Design the core of a robot's upper arm; 20 are built a year. Shoulder and elbow axes are parallel and 242 mm apart. From the arm's middle plane, closing plates lie on it at +33 and −36 mm. At the shoulder it surrounds an 82 mm reducer flange and a 60 mm servo, and must clear lugs 47 mm from the axis. A second 60 mm servo sits 140 mm along. It drives, by a 9 mm belt on the minus side, an elbow reducer with a 66 mm flange and a 52 mm body. The elbow's 36 mm radius neck turns between −8 and +32 mm. Peak torques are 82 N m at the shoulder and 37 N m at the elbow. Rain and spray stay outside.

The contents set the size, not the stress. Round the shoulder the body has a 46 mm radius, 1 mm inside the lugs. An 84 mm hollow clears the flange and leaves a 4 mm wall. The outline tapers to 38 mm radius at the elbow.

From the plus side I mill the shoulder room and a 64 mm opening for the second servo, with a 12 mm rib between them. Beyond 196 mm everything above −9 mm is cut away for the neck, and the two upright corners left there are rounded to 12 mm.

From the minus side comes the belt room, 21 mm deep. A 6 mm web remains between it and the neck, and the elbow reducer is centred and screwed there.

Six through holes for tie screws clamp both plates, which close the open body into a stiff box. Two 5 mm dowel holes on each side line the plates up, so the bearings they carry stay coaxial. The joint faces are bare metal, and rain and spray would creep between them. The 4 mm wall leaves little room for a seal groove, so I seal them at assembly with an elastic, neutral-curing sealant. On each side a closed bead runs inside the line of the tie and dowel holes, where 3 mm of wall is left. On the plus side it crosses between the last two tie screws, just before the neck, and meets the seal of the plate's cable way there. The plates are screwed down while the bead is wet. A thin ring of sealant in the chamfer of the elbow reducer's bore seals its flange, and thread locker seals the flange's six screws, whose holes come out at the neck. Whoever opens a joint cleans it and lays a fresh bead. 6061-T6 from a solid block needs no mould, which suits 20 a year.

The part in CadQuery (millimetres):

```python
"""Upper arm body."""

import math
import cadquery as cq

PITCH = {2: 0.4, 2.5: 0.45, 3: 0.5, 4: 0.7, 5: 0.8, 6: 1, 8: 1.25, 10: 1.5, 12: 1.5, 16: 1.5, 27: 2}
CLEAR = {2: 2.4, 2.5: 2.9, 3: 3.4, 4: 4.5, 5: 5.5, 6: 6.6, 8: 9, 10: 11}
LEAD_IN = 0.5
UPPER_L = 242
FLANGE_D, FLANGE_PCD, FLANGE_SCREWS, FLANGE_SCREW, BODY_D = 66, 59, 6, 3, 52  # reducer, size 17
UPPER_R = 46
UPPER_END_R = 38
UPPER_NEAR = 33
UPPER_FAR = -36
UPPER_WALL = 11
UPPER_FORK, UPPER_WEB, BELT_FLOOR, FORK_BLEND = 196, -9, -15, 12
UPPER_TIES = (46, 86, 188)
J3_MOTOR_X = 140
J3_PLATE_SCREWS = (38, 23)
UPPER_DOWELS = ((66, 1), (178, -1))
DOWEL_IN_BODY = 6
UPPER_DOWEL_D = 5
MARK = (2.5, 3)
UPPER_MARK = (20, 8)


def polar(r, angle, centre=(0, 0)):
    return centre[0] + r * math.cos(math.radians(angle)), centre[1] + r * math.sin(math.radians(angle))


def corners(dx, dy, centre=(0, 0)):
    return [(centre[0] + a * dx, centre[1] + b * dy) for a in (-1, 1) for b in (-1, 1)]


def upper_half(x):
    """Half height of the upper arm at x."""
    return UPPER_R + (UPPER_END_R - UPPER_R) * x / UPPER_L


UPPER_TIE_HOLES = [(x, s * (upper_half(x) - UPPER_WALL / 2)) for x in UPPER_TIES for s in (-1, 1)]
UPPER_DOWEL_HOLES = [(x, s * (upper_half(x) - UPPER_WALL / 2)) for x, s in UPPER_DOWELS]
ELBOW_AT = (UPPER_L, 0)
HEIGHT = UPPER_NEAR - UPPER_FAR


def level(z):
    return cq.Workplane("XY", origin=(0, 0, z))


def holes(z, points, d, depth):
    """Cutters from height z; a negative depth goes down."""
    return level(z).pushPoints(points).circle(d / 2).extrude(depth)


def tap_drill(d):
    return math.ceil(round((d - PITCH[d]) * 10, 3)) / 10


def tapped(z, points, d, depth):
    """Blind threads from below, drilled two pitches deeper."""
    return holes(z, points, d, depth).union(holes(z, points, tap_drill(d), depth + 2 * PITCH[d]))


def reamed(z, points, d, depth):
    """Blind dowel holes; the drill goes deeper than the reamer."""
    return holes(z, points, d, depth).union(holes(z, points, d - 0.2, depth + math.copysign(1, depth)))


# band round the shoulder and the elbow
tangent = math.degrees(math.acos((UPPER_R - UPPER_END_R) / UPPER_L))
body = (
    level(UPPER_FAR)
    .moveTo(*polar(UPPER_R, -tangent))
    .lineTo(*polar(UPPER_END_R, -tangent, ELBOW_AT))
    .threePointArc((UPPER_L + UPPER_END_R, 0), polar(UPPER_END_R, tangent, ELBOW_AT))
    .lineTo(*polar(UPPER_R, tangent))
    .threePointArc((-UPPER_R, 0), polar(UPPER_R, -tangent))
    .close()
    .extrude(HEIGHT)
)

# fork
body = body.cut(
    level(UPPER_WEB).center((UPPER_FORK + UPPER_L + 50) / 2, 0).rect(UPPER_L + 50 - UPPER_FORK, 100).extrude(UPPER_NEAR - UPPER_WEB)
)
body = (
    body.edges("|Z")
    .edges(cq.selectors.BoxSelector((UPPER_FORK - 0.01, -50, UPPER_WEB), (UPPER_FORK + 0.01, 50, UPPER_NEAR)))
    .fillet(FORK_BLEND)
)

# the hollow from the shoulder's barrel to the rib
rib = J3_MOTOR_X - J3_PLATE_SCREWS[0] - 6
rib_half = upper_half(rib) - UPPER_WALL
upper_room = (
    level(UPPER_FAR)
    .polyline([(0, UPPER_WALL - UPPER_R), (rib, -rib_half), (rib, rib_half), (0, UPPER_R - UPPER_WALL)])
    .close()
    .extrude(HEIGHT)
    .edges("|Z and >X")
    .fillet(9)
    .union(level(UPPER_FAR).circle(UPPER_R - 4).extrude(HEIGHT))
)
body = body.cut(upper_room)

# for the lead of J3
lead_x0, lead_x1 = rib - 10, J3_MOTOR_X - 22
body = body.cut(level(UPPER_NEAR).center((lead_x0 + lead_x1) / 2, 0).rect(lead_x1 - lead_x0, 18).extrude(-5))

# zero mark in the upper side
mark_d, mark_depth = MARK
body = body.cut(
    cq.Workplane("XZ", origin=(0, upper_half(UPPER_MARK[0]) + 1, 0))
    .center(*UPPER_MARK)
    .circle(mark_d / 2)
    .extrude(mark_depth + 1)
)

# window for the motor of J3
body = body.cut(level(UPPER_FAR).center(J3_MOTOR_X, 0).rect(64, 64).extrude(HEIGHT).edges("|Z").fillet(20))

# belt room
body = body.cut(
    level(UPPER_FAR)
    .polyline([(50, -30), (UPPER_L, -28.5), (UPPER_L, 28.5), (50, 30)])
    .close()
    .extrude(BELT_FLOOR - UPPER_FAR)
    .union(holes(UPPER_FAR, [ELBOW_AT], FLANGE_D + 2, BELT_FLOOR - UPPER_FAR))
)

# reducer's seat; the lead-in takes a ring of sealant
body = body.cut(
    cq.Workplane("XZ", origin=(UPPER_L, 0, 0))
    .polyline([
        (0, BELT_FLOOR),
        (BODY_D / 2 + LEAD_IN, BELT_FLOOR),
        (BODY_D / 2, BELT_FLOOR + LEAD_IN),
        (BODY_D / 2, UPPER_WEB),
        (0, UPPER_WEB),
    ])
    .close()
    .revolve(360, (0, 0, 0), (0, 1, 0))
)
body = body.cut(
    level(UPPER_WEB)
    .center(*ELBOW_AT)
    .polarArray(FLANGE_PCD / 2, 0, 360, FLANGE_SCREWS)
    .circle(FLANGE_SCREW / 2)
    .extrude(BELT_FLOOR - UPPER_WEB)
)

body = body.cut(tapped(BELT_FLOOR, corners(*J3_PLATE_SCREWS, (J3_MOTOR_X, 0)), 4, 9.5))
body = body.cut(holes(UPPER_NEAR, UPPER_TIE_HOLES, CLEAR[4], -HEIGHT))  # on both faces a bead of sealant runs inside these
body = body.cut(reamed(UPPER_NEAR, UPPER_DOWEL_HOLES, UPPER_DOWEL_D, -DOWEL_IN_BODY))
body = body.cut(reamed(UPPER_FAR, UPPER_DOWEL_HOLES, UPPER_DOWEL_D, DOWEL_IN_BODY))

result = body
```
